- Job: carry a push latch under the lid of a pool cleaner.
- Datum: x from the middle; y rearward from the latch's pivot line; z up from the lid's two boss faces.
- Lid bosses at (±69, −4), for 3.5 mm screws driven from below.
- Latch: 5 mm trunnions on y 0, z 11, reaching from x ±51.5 to ±59, dropped in from above; the lid keeps them down. It swings 12°, and its cheeks at x ±51 must stop on a face at z 0 both ways.
- Its hook, 26 wide, passes down between y −2 and 5 and swings rearward.
- Two return springs, 8 outside and 6.8 inside, stand on z 0 at (±28, −10).
- Two plungers push up at (±44, 3.4) against a face at z −3, 14 N together. The shut hook returns that load through the trunnions.
- Behind it the body's edge lies at y 11.8.
- Wet, chlorinated; 20,000 a year.

Nearly every interface lies on one of two levels, z 0 and z −3, so the carrier is a flat 3 mm ASA plate, 150 mm long, with small features on top. It moulds in a plain two-part tool.

- Ears 3 mm thick at x ±55.2 hold the trunnions in slots open at the top. The latch drops in without tools, and 0.15 mm of radial play lets it turn freely when gritty.
- The plate's top is itself the stop for the latch's cheeks in both directions.
- A notch 32 mm wide, open at the rear, gives the 26 mm hook its room to swing.
- Hollow pegs, 5.8 mm at the root and 3 mm high, centre the springs.
- A rib 7 mm high along the front edge stiffens the plate between its two screws, which stand 138 mm apart with the plungers pushing between them.
- The rear edge stops at y 9.8, 2 mm clear of the body.

The part in build123d (millimetres):

```python
"""Latch carrier. x and y are the brief's; z counts from the floor under the cleaner, so the brief's z 0 lies at 185 here."""

import math
from build123d import *

SIDES = (1, -1)
DRAFT = 1
WALL = 3
CLEAR = {2.9: 3.2, 3.5: 3.9, 4.2: 4.6}


def both(points):
    """Each point and its twin on the left."""
    return [(s * x, *rest) for x, *rest in points for s in SIDES]


REAR_GAP = 2
TONGUE = [(45.5, 11.8), (52.5, 20)]
LATCH_X = 53
LATCH_FRONT = -17
LATCH_AT = (0, 196)
TRUNNION_D = 5
CARRIER_Z, CARRIER_SCREWS = 185, both([(69, -4)])
CATCH_Y = 1.5
SPRINGS_AT = both([(28, -10)])


def shrunk(points, d):
    """A polygon of corners (x, y[, radius]) with every side moved in by d."""
    turn = math.copysign(1, sum(a[0] * b[1] - b[0] * a[1] for a, b in zip(points, [*points[1:], points[0]])))
    out = []
    for k, p in enumerate(points):
        here = Vector(*p[:2])
        u, v = (here - Vector(*points[k - 1][:2])).normalized(), (Vector(*points[(k + 1) % len(points)][:2]) - here).normalized()
        q = here + Vector(-u.Y - v.Y, u.X + v.X) * (turn * d / (1 + u.dot(v)))
        radius = max(p[2] - d * turn * math.copysign(1, u.cross(v).Z), 0.3) if len(p) > 2 else None
        out.append((q.X, q.Y, radius) if radius else (q.X, q.Y))
    return out


def contour(points, z=0):
    """The closed outline through corners (x, y[, radius])."""
    corners = []
    for k, p in enumerate(points):
        here = Vector(p[0], p[1], z)
        u, v = ((Vector(q[0], q[1], z) - here).normalized() for q in (points[k - 1], points[(k + 1) % len(points)]))
        half = math.acos(max(u.dot(v), -1)) / 2
        corners.append([here + u * (p[2] / math.tan(half)), here + (u + v).normalized() * (p[2] / math.sin(half) - p[2]), here + v * (p[2] / math.tan(half))] if len(p) > 2 else [here])
    edges = []
    for this, following in zip(corners, [*corners[1:], corners[0]]):
        edges += [Edge.make_three_point_arc(*this)] if len(this) > 1 else []
        edges += [Edge.make_line(this[-1], following[0])] if (this[-1] - following[0]).length > 1e-6 else []
    return Wire(edges)


def oblong(x0, x1, y0, y1, radius=None):
    return [(x, y, radius) if radius else (x, y) for x, y in ((x0, y0), (x1, y0), (x1, y1), (x0, y1))]


def centred(width, depth, radius=None, at=(0, 0)):
    return oblong(at[0] - width / 2, at[0] + width / 2, at[1] - depth / 2, at[1] + depth / 2, radius)


def lean(height, draft=DRAFT):
    return abs(height) * math.tan(math.radians(draft))


def drafted(points, z0, z1, draft=DRAFT, plane=Plane.XY):
    """The outline at z0, extruded to z1 and narrowing by the draft."""
    if not draft:
        return Solid.extrude(plane * Face(contour(points, z0)), plane.z_dir * (z1 - z0))
    return Solid.make_loft([plane * contour(points, z0), plane * contour(shrunk(points, lean(z1 - z0, draft)), z1)], ruled=True)


def turned(profile):
    """A profile of (radius, z[, corner radius]) revolved about Z."""
    return Solid.revolve(Plane.XZ * Face(contour(profile)), 360, Axis.Z)


def rod(d, z0, z1, draft=0):
    """A round of diameter d at its tip z1, growing toward z0 by the draft."""
    return turned([(0, z0), (d / 2 + lean(z1 - z0, draft), z0), (d / 2, z1), (0, z1)])


def block(x0, x1, y0, y1, z0, z1):
    return drafted(oblong(x0, x1, y0, y1), z0, z1, 0)


y, z = LATCH_AT
with BuildPart() as carrier:
    add(drafted(oblong(-75, 75, LATCH_FRONT - 2, TONGUE[0][1] - REAR_GAP, 4), CARRIER_Z - WALL, CARRIER_Z, 0))
    add(drafted(centred(128, 2, at=(0, LATCH_FRONT - 0.8)), CARRIER_Z, CARRIER_Z + 7))
    add(block(-16, 16, CATCH_Y - 4, 20, 180, 190), mode=Mode.SUBTRACT)
    r = TRUNNION_D / 2 + 0.15
    for s in SIDES:
        add(drafted(centred(3, 12, at=(s * (LATCH_X + 2.2), y)), CARRIER_Z, z + 2))
        add(drafted([(y - r - 0.2, z + 3), (y - r, z - r, r), (y + r, z - r, r), (y + r + 0.2, z + 3)], s * 50, s * 60, 0, Plane.YZ), mode=Mode.SUBTRACT)
    with Locations(SPRINGS_AT):
        add(turned([(1.5, CARRIER_Z), (2.9, CARRIER_Z), (2.7, CARRIER_Z + 3), (1.6, CARRIER_Z + 3)]))
    with Locations(CARRIER_SCREWS):
        add(rod(CLEAR[3.5], 180, 190), mode=Mode.SUBTRACT)

result = carrier.part
```
